Each clock stand ends in two open steel tubes, 9 mm outside and 7 mm inside, which need a smooth, rounded end that hands can touch. At two per clock, that is 40,000 a year. The tube is straight for 20 mm back from its end face and already plated when the end is fitted. A hand may press on it with 50 N across the tube's axis. It must stay in place for good, with no visible fastener, and match the tube's satin nickel plating.

A ball as wide as the tube, 9 mm, gives the end a rounded tip, which is smooth once the pip from parting off is ground away. Free-cutting brass, C360, turns quickly from bar in one setting and plates to match.

It is held by a press fit, which hides itself and spares the plated tube any heat. The spigot is 7.05 mm in a 7 mm bore and 6 mm long, with a 0.5 mm chamfer to start it straight. An 8 mm collar stops it against the end face.

A 6.4 mm neck joins collar and ball, with a 0.5 mm fillet at its root. With 50 N at the ball's centre, about 4 mm out, the neck bends at only 8 MPa. Parting off leaves a pip 1.2 mm across and 0.15 mm high on the tip, with a square edge just where a hand touches it. All 0.15 mm is therefore ground off, flush with the ball, and the spot polished before plating. The part is drawn in that state, with a plain round tip.

The part in CadQuery (millimetres):

```python
"""End ball."""

import math

import cadquery as cq

TUBE_D = 9
TUBE_WALL = 1
BALL_D, BALL_AT, BALL_NECK_D, BALL_SEAT_D, BALL_SEAT_T = 9, 4.4, 6.4, 8, 0.5
NECK_FILLET = 0.5
SPIGOT_D, SPIGOT_L, SPIGOT_LEAD = TUBE_D - 2 * TUBE_WALL + 0.05, 6, 0.5  # knurled


def ball_on_collar(ball_d, ball_at, neck_d, collar_d, collar_t):
    """A turned ball on a neck and collar; the parting pip is ground flush and polished before plating."""
    ball_r, neck_r, collar_r = ball_d / 2, neck_d / 2, collar_d / 2
    neck_top = ball_at - math.sqrt(ball_r**2 - neck_r**2)
    return (
        cq.Workplane("XZ")
        .moveTo(0, 0)
        .lineTo(collar_r, 0)
        .lineTo(collar_r, collar_t)
        .lineTo(neck_r + NECK_FILLET, collar_t)
        .tangentArcPoint((neck_r, collar_t + NECK_FILLET), relative=False)
        .lineTo(neck_r, neck_top)
        .threePointArc((ball_r, ball_at), (0, ball_at + ball_r))
        .close()
        .revolve(360, (0, 0, 0), (0, 1, 0))
    )


ball = (
    cq.Workplane("XY")
    .circle(SPIGOT_D / 2)
    .extrude(-SPIGOT_L)
    .faces("<Z")
    .edges()
    .chamfer(SPIGOT_LEAD)
    .union(ball_on_collar(BALL_D, BALL_AT, BALL_NECK_D, BALL_SEAT_D, BALL_SEAT_T))
)

result = ball
```
